- Covers the cables, a steel shelf and a Wi-Fi antenna behind a robot's head.
- Datum: middle of the arch that carries them; y to the rear, z up; mm.
- Arch: 60 deep, top at z 14.
- Head: its flat back passes through y −22, z 60, leaning rearward 32° from upright.
- Head's bracket: steel, 100 wide, 4 thick. It runs from the arch's front up along the head's back to z 111, inside the hood.
- Shelf: 100 wide, 2.5 thick. Its outer faces are at z 115.6 on top and y 91.6 behind, and below them it slopes at 45° along z = y − 20.
- Emergency stop: 22 body through the top at y 66. It clamps 5 at most, shelf included.
- Brake button: 16 thread through the rear at x 36, z 94.
- Antenna: 40 × 12, stuck inside the left wall, clear of metal.
- The shelf takes the 150 N blows on the emergency stop.
- 150 a year.

Metal would shut the antenna in, so the hood is plastic, and at this volume I print it in ABS. It needs no screws of its own. The two buttons pass through hood and shelf together, and their nuts hold both.

That sets the wall: the emergency stop clamps 5 mm, the shelf uses 2.5, and a 2.4 mm roof fits. The rear wall is the same. The sides have nothing behind them, so they are 4.5 mm thick. At 112 mm wide outside, they leave 1.5 mm beside the shelf.

The front is open, and its edges follow the head's leaning back at a gap of 0.6 mm. The same gap is kept over the arch, so neither rubs. Underneath, the rear slopes at 45° along the shelf. That slope also suits the printer: the hood is built standing on its flat roof, and a wall that leans 45° needs no support. The button holes are 22.3 and 16.2 mm.

CAD program (OpenSCAD, mm):

```openscad
// Neck hood. Covers the head's bracket, the shelf, the cables and the antenna; the two buttons hold it on the shelf. Its origin is the middle of the arch's crown.

$fn = 96;
eps = 0.01;

POST_W = 28;
POST_DEPTH = 60;
// height of the arch's ends above the floor, their straight length, and the bend's radius to the middle of the profile
ARCH_Z = 915;
ARCH_LEG = 5;
ARCH_R = 112;
CROWN_Z = ARCH_Z + ARCH_LEG + ARCH_R;
HEAD_LEAN = 32;
HEAD_Y = -72;
HEAD_Z = 1123;
RIM_T = 12;
HEAD_PLATE_T = 3;
HEAD_PILLAR = 40;
SLEEVE_FLANGE = [12, 1];
SLEEVE_BODY = [8, 2.8];
HEAD_SEAM = 0.8;
HEAD_ROOM = HEAD_PLATE_T + HEAD_PILLAR + SLEEVE_FLANGE[1] - HEAD_SEAM;
HEAD_BACK = RIM_T + HEAD_SEAM + HEAD_ROOM + SLEEVE_BODY[1];
// the sides stand free, and are thicker
HOOD_W = 112;
HOOD_WALL = 2.4;
HOOD_SIDE = 4.5;
HOOD_GAP = 0.6;
// from the middle of the arch's crown
HOOD_ROOF = 118;
HOOD_REAR = 94;
HOOD_HEEL = 39;
// the stop button faces up, between the frame's supports: a press on it can't push the robot away
BUTTON_Y = 66;
BUTTON_HOLE = 22.3;
RELEASE_X = 36;
RELEASE_Z = 94;
RELEASE_HOLE = 16.2;
HEEL_R = 6;
ROOF_R = 3;

// y and z, from the arch's crown, of a point on the head's middle plane.
function behind_head(up, depth) = [
    HEAD_Y + up * sin(HEAD_LEAN) + depth * cos(HEAD_LEAN),
    HEAD_Z + up * cos(HEAD_LEAN) - depth * sin(HEAD_LEAN) - CROWN_Z
];

// Where the plane at that depth behind the face crosses the upright plane at y.
function head_meets(y, depth) =
    let (p = behind_head(0, depth))
    [y, p[1] + (y - p[0]) / tan(HEAD_LEAN)];

side = POST_DEPTH / 2;
seat = POST_W / 2 + HOOD_GAP;
depth = HEAD_BACK + HOOD_GAP;
head_back = behind_head(0, depth);
ridge = head_back[0] + (HOOD_ROOF - head_back[1]) * tan(HEAD_LEAN);
inner_rear = HOOD_REAR - HOOD_WALL;
ceiling = HOOD_ROOF - HOOD_WALL;
inner_heel = HOOD_HEEL - HOOD_WALL * sqrt(2);

// its underside rises at 45 degrees
module outer_profile() {
    hull() {
        polygon([
            [-side, seat],
            [HOOD_HEEL, seat],
            [ridge, HOOD_ROOF],
            head_meets(-side, depth)
        ]);
        translate([HOOD_REAR - HEEL_R, seat + HOOD_REAR - HEEL_R - HOOD_HEEL + HEEL_R * sqrt(2)])
            circle(HEEL_R);
        translate([HOOD_REAR - ROOF_R, HOOD_ROOF - ROOF_R])
            circle(ROOF_R);
    }
}

module inner_profile() {
    polygon([
        [-2 * side, seat - eps],
        [inner_heel, seat - eps],
        [inner_heel, seat],
        [inner_rear, seat + inner_rear - inner_heel],
        [inner_rear, ceiling],
        [-2 * side, ceiling]
    ]);
}

// Extrudes a profile in y and z to both sides of the middle.
module across(width) {
    rotate([90, 0, 90])
        linear_extrude(height = width, center = true)
            children();
}

difference() {
    across(HOOD_W) outer_profile();
    across(HOOD_W - 2 * HOOD_SIDE) inner_profile();

    // stop button
    translate([0, BUTTON_Y, ceiling - eps])
        cylinder(h = HOOD_WALL + 2 * eps, d = BUTTON_HOLE);

    // release button
    translate([RELEASE_X, inner_rear - eps, RELEASE_Z])
        rotate([-90, 0, 0])
            cylinder(h = HOOD_WALL + 2 * eps, d = RELEASE_HOLE);
}
```
